Carries the tool-roll drive between the two cheeks of a robot wrist.
- Datum: where the bend axis (y) meets the roll axis (forward).
- Cheeks: inner faces at y ±47, R62 round the bend axis. Behind them the fork's arms have their inner faces at y ±56, and the hand bends 130° each way.
- Bend reducer's output: face at y +43, 90 across, eight M5 threads on a 77 circle, one of them straight ahead; a 4 mm pin hole 33 from the axis, 22.5° above straight back.
- Bearing trunnion: face at y -43, 50 mm spigot, seven 5.5 mm holes on the same circle, none straight ahead.
- Roll reducer: face 82 ahead, pilot 84 × 4, twelve M4 on a 98 circle, and on the same circle a 4 mm pin hole at y +49.
- Pinion bearing 42 × 12, its back 35 ahead.
- Two mitre gears, 38 across, meet at the datum and run in grease that must stay in and be renewable.
- Load: 20 kg centred 210 ahead; drive peak 127 N m about the bend axis.
- IP54. 400 a year.

The tool-roll drive turns a corner inside this piece, so it is a hollow T: one bore along the bend axis, one forward. A356 in T6, sand-cast round a T-shaped core, gives that at 400 a year. Milling then finishes the seats.

Near the cheeks the body is 91 wide, 1.5 clear of each. Beyond 64 mm from the bend axis it widens to 106 for the roll reducer, 2 mm outside the cheeks' R62, and stays 3 clear of each fork arm.

Long screws pass right through from the trunnion to the reducer's output and clamp all three together. There are seven, not eight: the one straight ahead would cut through the pinion bearing's seat.

The crossing bores are also the grease chamber. O-ring seats at the three joint faces close it, and two M10 × 1 ports underneath let one fill while the other vents. The pinion's bore is 39.5 behind its bearing, so the 38 mm gear goes in from the front.

The model, in build123d:

```python
"""Tilting body. Its origin is the datum, and ahead is -x. J5 is the bend joint and J6 the roll joint."""

import math
from dataclasses import dataclass
from build123d import *

STOCK = 3  # on the machined faces of castings
PRESS = 0.011  # a bearing's journal is this much over, and its seat under
PITCH = {2: 0.4, 3: 0.5, 4: 0.7, 5: 0.8, 6: 1, 8: 1.25, 10: 1.5, 12: 1.75, 14: 2}
CLEAR = {2: 2.4, 3: 3.4, 4: 4.5, 5: 5.5, 6: 6.6, 8: 9, 10: 11, 12: 13.5, 14: 15.5}
RECESS = {1.5: (2.1, 1.1), 2: (2.7, 1.5)}  # for an O-ring in a face, by its cord: wide, deep; squeezed by a quarter
POINT, JIG_POINT = 140, 118  # of the drills on the machines, and in the jigs
DOWEL, SMALL_DOWEL = (6, 16), (4, 12)  # across, long. A spigot centres each reducer flange, and one diamond pin clocks it
ZERO_PIN = 4, 6  # across, deep


def downward(z, x=0, y=0):
    return Plane((x, y, z), (1, 0, 0), (0, 0, -1))


def near(y, x=0, z=0):
    return Plane((x, y, z), (1, 0, 0), (0, -1, 0))


def far(y, x=0, z=0):
    return Plane((x, y, z), (1, 0, 0), (0, 1, 0))


def rearward(x, y=0, z=0):
    return Plane((x, y, z), (0, 1, 0), (1, 0, 0))


def forward(x, y=0, z=0):
    return Plane((x, y, z), (0, 1, 0), (-1, 0, 0))


def polar(r, angle):
    return r * math.cos(math.radians(angle)), r * math.sin(math.radians(angle))


def circle(across, count, start=0):
    return tuple(polar(across / 2, start + 360 * k / count) for k in range(count))


def flipped(points):
    """The same pattern seen from the other side."""
    return tuple((u, -v) for u, v in points)


def rod(plane, d, start, end):
    return Solid.make_cylinder(d / 2, end - start, plane.offset(start))


def turned(profile, plane=Plane.XY):
    """A profile of corners (radius, height) or (radius, height, blend) revolved about the plane's normal."""
    section = rounded(profile, Plane.XZ) if any(p[2:] for p in profile) else Face(Wire.make_polygon([(r, 0, z) for r, z in profile]))
    return Solid.revolve(section, 360, Axis.Z).moved(plane.location)


def rounded(points, plane=Plane.XY):
    """A face through corners (u, v) or (u, v, radius)."""
    with BuildSketch() as sketch:
        Polygon(*[p[:2] for p in points], align=None)
        for p in points:
            if len(p) == 3:
                fillet(sketch.vertices().sort_by_distance((p[0], p[1], 0))[0], p[2])
    face = sketch.face()
    return (face if face.normal_at().Z > 0 else -face).moved(plane.location)


@dataclass(frozen=True, eq=False)
class Bore:
    """A round seat or facing cut. cored: the hole that is there before is at least this wide; keep: a spigot that stays; lead: its lead-in chamfer."""
    name: str
    plane: Plane
    d: float
    depth: float
    cored: float = 0
    keep: float = 0
    lead: float = 0

    def solids(self):
        r, inner = self.d / 2, self.keep / 2
        mouth = [(r, -self.lead), (r + self.lead, 0)] if self.lead else [(r, 0)]
        return [turned([(inner, 0), (inner, -self.depth), (r, -self.depth), *mouth], self.plane)]


@dataclass(frozen=True, eq=False)
class Holes:
    """A pattern of holes. A thread has a pitch and is drawn at its major diameter; seat: (across, height) of a spot face or counterbore above the plane."""
    name: str
    plane: Plane
    points: tuple
    d: float
    depth: float
    pitch: float = 0
    blind: bool = False
    seat: tuple = ()
    reamed: bool = False
    above: float = 0  # metal that stands above the plane
    point: float = POINT
    sunk: float = 0  # a countersink, this wide and deep

    @property
    def drill(self):
        return round((self.d - self.pitch) * 20) / 20 if self.pitch else self.d

    @property
    def drilled(self):
        return self.depth + 2.5 * self.pitch * self.blind

    def planes(self):
        return [self.plane.shift_origin(self.plane.from_local_coords(p)) for p in self.points]

    def places(self, lift=0):
        return [p.offset(lift).location for p in self.planes()]

    def solids(self):
        r, core = self.d / 2, self.drill / 2
        tip = core / math.tan(math.radians(self.point / 2))
        top = [(0, self.seat[1]), (self.seat[0] / 2, self.seat[1]), (self.seat[0] / 2, 0), (r, 0)] if self.seat else [(0, self.above), (r, self.above)]
        if self.sunk:
            top[-1:] = (r + self.sunk, 0), (r, -self.sunk)
        tail = [(core, -self.depth), (core, -self.drilled)] if self.pitch and self.blind else []
        profile = [*top, (r, -self.depth), *tail, (0, -self.drilled - tip * self.blind)]
        return [turned(profile, p) for p in self.planes()]

    def threads(self):
        return [{"male": False, "d": self.d, "pitch": self.pitch, "from": list(p.origin), "to": list(p.offset(-self.depth).origin)} for p in self.planes() if self.pitch]


def tapped(name, plane, points, size, depth, blind=True, **more):
    return Holes(name, plane, tuple(points), size, depth, more.pop("pitch", PITCH[size]), blind, **more)


def cleared(name, plane, points, size, depth, **more):
    return Holes(name, plane, tuple(points), CLEAR[size], depth, **more)


def dowel(name, plane, point, size=DOWEL):
    """The reamed hole for one half of a dowel."""
    return Holes(name + " dowel", plane, (point,), size[0], size[1] / 2 + 1, blind=True, reamed=True)


def zero_hole(joint, axis, r, angle, z):
    """A radial pin hole beside a joint, about the plane's normal. The link across the joint has its mate: a gauge with two pins enters both only at zero."""
    plane = Plane(axis.location * Rot(0, 0, angle) * rearward(r, 0, z).location)
    return Holes(joint + " zero hole", plane, ((0, 0),), *ZERO_PIN, blind=True, reamed=True, above=2, point=JIG_POINT)


def grease_port(name, plane, points, reach):
    """A spot-faced thread for a plug, and the way on to the grease."""
    return tapped(name, plane, points, 10, 10, pitch=1, seat=(16, 6)), Holes(name + " way", plane, tuple(points), PORT_D, reach)


def recess(name, plane, o_ring, spigot=True, **more):
    """The seat of an O-ring (bore, cord) in a face, which the mating piece closes. With no spigot in it, the ring lies against the seat's wall."""
    wide, deep = RECESS[o_ring[1]]
    return Bore(name + " O-ring", plane, o_ring[0] + 2 * (wide if spigot else o_ring[1]), deep, **more)


def machine(*cuts):
    """Takes the features out of the part that is being built."""
    for cut in cuts:
        add(cut.solids(), mode=Mode.SUBTRACT)


PORT_D = 6


@dataclass(frozen=True)
class StrainWave:
    """A strain-wave reducer with a crossed-roller bearing. Its origin is the back of its flange, and its output looks along +z."""
    flange: float
    thick: float
    output: float
    long: float
    pilot: float
    pilot_long: float
    bolts: tuple
    bolt: int
    taps: tuple
    tap: int
    spline: float
    shaft: float
    shaft_long: float
    hollow: float
    case_pin: tuple
    output_pin: tuple


WAVE25 = StrainWave(106, 18, 90, 31, 84, 4, circle(98, 12, 15), 4, circle(77, 8), 5, 62, 14, 18, 0, (49, 0), polar(33, 22.5))
WRIST_R = 62
CHEEK_SEAT = 56
TILT_R, TILT_HALF = 52, 45.5
TILT_SEAT = CHEEK_SEAT + WAVE25.thick - WAVE25.long  # the J5 output and the trunnion bear here
TILT_NOSE = 82
CROSS_BORE, PINION_BEARING_X = 50, -35
SIDE_RING, J6_RING = (CROSS_BORE, 2), (WAVE25.pilot, 1.5)  # O-rings that close the mitre gears' grease chamber
J6_ZERO = 67.5  # degrees below the far side
TILT_SCREWS = tuple(p for p in WAVE25.taps if p[0] > -38)
TILT_HOLES = cleared("through screws", near(-TILT_SEAT), TILT_SCREWS, 5, 2 * TILT_SEAT)
J6_CASE_TAPS = tapped("J6 case", forward(-TILT_NOSE), WAVE25.bolts, 4, 9)
TILT_RECESSES = recess("J5 output", far(TILT_SEAT), SIDE_RING, False, cored=36), recess("trunnion", TILT_HOLES.plane, SIDE_RING, cored=36), recess("J6 case", J6_CASE_TAPS.plane, J6_RING, cored=28)
TILT_DOWELS = dowel("J5 output", far(TILT_SEAT), *flipped([WAVE25.output_pin]), SMALL_DOWEL), dowel("J6 case", J6_CASE_TAPS.plane, WAVE25.case_pin, SMALL_DOWEL)
TILT_ZEROS = zero_hole("J5", far(0), TILT_R, 90, 39), zero_hole("J6", forward(0), WAVE25.flange / 2, J6_ZERO, 66)
MITRE_GREASE = grease_port("mitre grease", downward(-46, -13.6), [(0, -22), (0, 22)], 28)  # one plug to fill, one to vent
TILT_CUTS = (
    *[cut for side in (near(0), far(0)) for cut in (
        Bore("side face", side.offset(TILT_HALF + 9), 2 * WRIST_R + 4, 9, cored=36),
        Bore("flange seat", side.offset(TILT_HALF), WAVE25.output, TILT_HALF - TILT_SEAT, cored=36, lead=0.5))],
    *TILT_RECESSES[:2], Bore("cross bore", near(1.5 - TILT_SEAT), CROSS_BORE, 2 * TILT_SEAT - 1.5, cored=36, lead=0.3), TILT_HOLES,
    Bore("nose face", forward(-TILT_NOSE - 2 * STOCK), WAVE25.flange + 6, 2 * STOCK, cored=28),
    TILT_RECESSES[2], Bore("J6 pilot", forward(1.1 - TILT_NOSE), WAVE25.pilot, WAVE25.pilot_long - 0.1, cored=28, lead=0.3),
    Bore("pinion bearing", forward(WAVE25.pilot_long + 1 - TILT_NOSE), 42 - PRESS, TILT_NOSE + PINION_BEARING_X - WAVE25.pilot_long - 1, cored=28, lead=0.5),
    Bore("pinion way", forward(PINION_BEARING_X), 39.5, 21, cored=28),
    J6_CASE_TAPS, *TILT_DOWELS, *TILT_ZEROS, *MITRE_GREASE,
)


def tilt_skin():
    r = WAVE25.flange / 2
    with BuildPart() as part:
        add(turned([(0, -51), (20, -51), (TILT_R, -TILT_HALF - 2), (TILT_R, TILT_HALF + 2), (20, 51), (0, 51)], near(0)))
        add(turned([(0, 0), (r - 4, 0), (r, 40), (r, TILT_NOSE + 2), (15, TILT_NOSE + 5.5), (0, TILT_NOSE + 5.5)], forward(0)))
    return part.part


def tilt_room():
    return rod(near(0), CROSS_BORE - 6, -52, 52).fuse(rod(forward(0), 34, 0, TILT_NOSE + 6))


skin = tilt_skin()
room = tilt_room()
cuts = TILT_CUTS

with BuildPart() as part:
    add(skin)
    add(room, mode=Mode.SUBTRACT)
    machine(*cuts)

result = part.part
```
